Eight of these bars form the cage of a harrow's roller. They press crumbs into the seedbed and carry the machine at its working depth. They are welded into four 10 mm plates, which are cut to suit the bar: the inner pair's near faces are 480 mm either side of the middle, the outer pair's 1,434 mm. The bars' centres lie on a 410 mm circle.

In the worst case a single bar bears the harrow and a full drill, 21 kN spread along it. The roller's arms leave 2,980 mm between them. The bars run in wet soil and over stones, and water must not get inside anything hollow. We build 300 rollers a year.

Tube suits a bar that is bent in every direction as the roller turns, and it weighs far less than solid bar. I take a stock S355 tube of 42.4 × 4 mm.

Spread along the bar, 21 kN is 7.2 N/mm. If all four plates were held, the largest moment over three spans of about 960 mm would be 7.2 × 960² / 10 = 660 N m. A 33.7 × 4 mm tube has a section modulus of 2,490 mm³, so its stress would be about 265 MPa against a yield of 355. But only the end plates sit on axles; the inner two hang on the bars. Each inner plate passes on 1.1 × 7.2 × 960 = 7,600 N, or 950 N to each of the eight bars, which adds 950 × 960 = 910 N m along the middle span. The loaded bar has 7.2 × 960² / 40 = 170 N m of its own there. That makes 1,080 N m, and about 430 MPa in the smaller tube, if the thin plates do nothing to stiffen the bars.

So the smaller tube could bend for good in the worst case, at some 20% over its yield. The 42.4 × 4 mm tube has a section modulus of 4,240 mm³, which brings the stress down to about 255 MPa. I ask the plates' designer for 42.7 mm holes, and the caps' designer for 40.4 mm discs, which cover the tube's 34.4 mm bore and leave a 1 mm step for their weld. In soft soil a bar's neighbours share the load, but that eases only the 170 N m: the inner plates still put 910 N m into every bar, which would be 365 MPa in the smaller tube.

The bending also reverses as the roller turns. The harrow alone, about 12 kN, puts some 520 N m into each bar, or 120 MPa each way in the tube I take, and that can in time crack the welds at the inner plates. One roller must be run in the field and its welds searched for cracks before the 300 are made.

The bar is 2,924 mm long, so it stands 18 mm out of each end plate. That leaves room for a weld all round on the outside, and for a cap that closes the tube against water. It stays well within the arms.

The part is one straight saw cut at each end, with no holes or bends, painted after welding.

The part in CadQuery (millimetres):

```python
"""Roller bar, drawn along z from one end; the harrow's middle is at z = 1462."""

import cadquery as cq

BAR_D = 42.4
BAR_WALL = 4
BAR_HALF = 1462

result = (
    cq.Workplane("XY")
    .circle(BAR_D / 2)
    .circle(BAR_D / 2 - BAR_WALL)
    .extrude(2 * BAR_HALF)
)
```
